- Closes either end of a table's drive housing and holds up the cover above it.
- Datum: middle of the housing, at its rail seat.
- Housing: 104 mm wide, from -7 to 27 mm high, with M3 ports at ±46 mm, 23 mm up.
- Cover: 124 mm wide, from 36 to 45 mm high, with M3 ports at ±57 mm, 40 mm up. It touches nothing else, since the table's arms pass through the gap.
- Beside the housing the machine's deck lies at 13 mm.
- Below 13 mm only 2 mm is free beyond the housing's end.
- At one end an M4 screw, 14 mm to one side and 5.5 mm up, draws the belt's idler outward with up to 200 N; its head bears on this piece and has its room in a 9 mm hole through the machine's rear panel.
- In sight and within the operator's reach. 1,200 a year.

Only 2 mm is free at the foot, yet the plate has to carry the cover and take the belt screw, so it is 2 mm stainless 304. The screw's head pulls 5.5 mm above the housing floor. 200 N x 5.5 mm, spread over about 15 mm of width, gives some 110 MPa, below the steel's yield of about 200.

The outline is a T. Up to the deck it follows the housing, 104 wide; from 13.5 mm, just above the deck, it widens to 124 to meet the cover. Four M3 holes, two into the housing and two into the cover, make it the cover's only support at that end.

Both ends use the same plate, and the belt screw's hole is simply left empty at the other end. Laser-cut and tumbled, it needs no coating on edges that hands touch.

The model, in FreeCAD:

```python
"""Y end plate."""

import FreeCAD as App
import Part
from FreeCAD import Vector

Y = Vector(0, 1, 0)
BOTH = (-1, 1)
SEAM = 0.5
CLEAR = {3: 3.4, 4: 4.5, 5: 5.5, 6: 6.6, 8: 9}
BASE_H = 114
FLOOR_T = 7
JACK_Z = 5.5
BELT_X = 14
Y_W = 104
Y_WALL_H = 27
END_T = 2
Y_SEAT_Z = 101
Y_COVER_W = 124
Y_COVER_TOP = 45
Y_PORT, Y_COVER_PORT = (46, 23), (57, 40)


def span(width, middle=0):
    return middle - width / 2, middle + width / 2


def patch(us, vs, r):
    """A rounded rectangle of the plate between two pairs of limits."""
    box = Part.makeBox(us[1] - us[0], END_T, vs[1] - vs[0], Vector(us[0], -END_T, vs[0]))
    corners = [e for e in box.Edges if abs(e.Length - END_T) < 1e-6]
    return box.makeFillet(r, corners)


def drill(shape, d, spots, way, depth):
    return shape.cut([Part.makeCylinder(d / 2, depth, spot, way) for spot in spots])


Y_END_SPOTS = [Vector(s * x, 0, z) for s in BOTH for x, z in (Y_PORT, Y_COVER_PORT)]

plate = patch(span(Y_COVER_W), (BASE_H - Y_SEAT_Z + SEAM, Y_COVER_TOP), 1)
plate = plate.fuse(patch(span(Y_W), (-FLOOR_T, Y_WALL_H), 1)).removeSplitter()
plate = drill(plate, CLEAR[3], Y_END_SPOTS, -Y, END_T)
plate = drill(plate, CLEAR[4], [Vector(BELT_X, 0, JACK_Z)], -Y, END_T)

result = plate
Part.show(result)
```
